A mobile robot's driven wheel hangs on a sprung swing arm, and this piece holds the spring's upper end and stops the arm at ±6°. Take x forward from the axle, z up from the floor and y from the arm's mid-plane. The arm pivots at x −150, z 66. Its tail is 25 mm thick, lies between z 102 and 122 when level, and ends at x 104. The spring, 26 mm across, stands on it at x 66 and is 70 mm long there; an M12 cap screw centres its upper end. It pushes with 160 N, and 255 N with the wheel right up, when the stop takes about 200 N more. The piece stands on a steel plate at z 45, which begins at x 52 there. Its upright must stay ahead of x 86.6: a 10 mm spacer on the tail's side, at x 78, z 112 when level and from y −12.5 to −24.5, swings forward that far with the wheel right down. A brake blade at y −24.5 and the tyre at y 25.5 limit its width. 24 a year, indoors, in floor dirt.

One strip can do both jobs if it is bent to a Z: a foot on the plate, an upright, and a roof reaching back over the spring. It is S235, 5 mm thick and 44 mm wide, which leaves at least 2.5 mm to blade and tyre. It is laser-cut, bent with 6 mm inner radii and powder coated.

The tail passes through a window in the upright, 27 mm wide, from z 76.7 to 147.8. Sill and lintel are the stops, placed where the tail's edges arrive at ±6°.

Beside the window two legs of 8.5 mm remain. 255 N at 24.5 mm bends them to about 90 MPa. The foot's screw line, with two 5.5 mm holes, reaches about 127 MPa with the stop load added, against a yield of 235.

A 13.5 mm hole in the roof takes the M12 screw.

The part in build123d (millimetres):

```python
"""Spring yoke. A Z of sheet: its roof bears on the spring, and the swing arm's tail stops in its window."""

import math
from build123d import *

PLATE_Z = 40
PLATE_T = 5
FLOOR = PLATE_Z + PLATE_T
SWING_T = 25
SWING_PIVOT = -150
SWING_TAIL = (104, 20)
SWING_RANGE = 6  # 16 of travel each way; the foot of a 1 in 12 ramp takes 14
PIVOT_Z, TAIL_TOP = 66, 122
SPRING_X = 66
SPRING_FITTED = 70
SPRING_GUIDE = (12, 20)  # a cap screw's head centres each end
YOKE_X, YOKE_T, YOKE_W, YOKE_R, YOKE_FOOT, YOKE_ROOF, YOKE_HOLES = 88, 5, 44, 6, 44, 44, (115, 26)
CLEAR = {2.5: 2.9, 3: 3.4, 4: 4.5, 5: 5.5, 6: 6.6, 8: 9, 12: 13.5}
UP = (Align.CENTER, Align.CENTER, Align.MIN)
CUT = Mode.SUBTRACT


def cos(degrees):
    return math.cos(math.radians(degrees))


def tan(degrees):
    return math.tan(math.radians(degrees))


def outline(plane, *corners):
    """A closed sketch. A third number breaks that corner: a chamfer if positive, a radius if negative."""
    with BuildSketch(plane) as sketch:
        Polygon(*[c[:2] for c in corners], align=None)
        for u, v, *edge in corners:
            if edge:
                corner = sketch.vertices().sort_by_distance((u, v, 0))[0]
                chamfer(corner, edge[0]) if edge[0] > 0 else fillet(corner, -edge[0])
    return sketch.sketch


def holes(places, d, depth):
    """Plain or tapped holes, from each place down its z."""
    with Locations(*places):
        Cylinder(d / 2, depth, align=(Align.CENTER, Align.CENTER, Align.MAX), mode=CUT)


YOKE_ROOF_Z = TAIL_TOP + SPRING_FITTED
YOKE_WINDOW = [PIVOT_Z + (z - PIVOT_Z) / cos(SWING_RANGE) + side * (YOKE_X + YOKE_T - SWING_PIVOT) * tan(SWING_RANGE)
               for side, z in ((-1, TAIL_TOP - SWING_TAIL[1]), (1, TAIL_TOP))]  # its sill and its lintel: the swing arm's stops

t, r, inner, outer, top = YOKE_T, YOKE_R, YOKE_X, YOKE_X + YOKE_T, YOKE_ROOF_Z + YOKE_T
with BuildPart() as yoke:
    extrude(outline(Plane.XZ, (inner + YOKE_FOOT, FLOOR), (inner + YOKE_FOOT, FLOOR + t), (outer, FLOOR + t, -r), (outer, top, -r - t), (outer - YOKE_ROOF, top),
                    (outer - YOKE_ROOF, YOKE_ROOF_Z), (inner, YOKE_ROOF_Z, -r), (inner, FLOOR, -r - t)), YOKE_W / 2, both=True)
    with Locations((inner + t / 2, 0, YOKE_WINDOW[0])):
        Box(t, SWING_T + 2, YOKE_WINDOW[1] - YOKE_WINDOW[0], align=UP, mode=CUT)
    holes([(YOKE_HOLES[0], side * YOKE_HOLES[1] / 2, FLOOR + t) for side in (-1, 1)], CLEAR[5], t)
    holes([(SPRING_X, 0, top)], CLEAR[SPRING_GUIDE[0]], t)

result = yoke.part
```
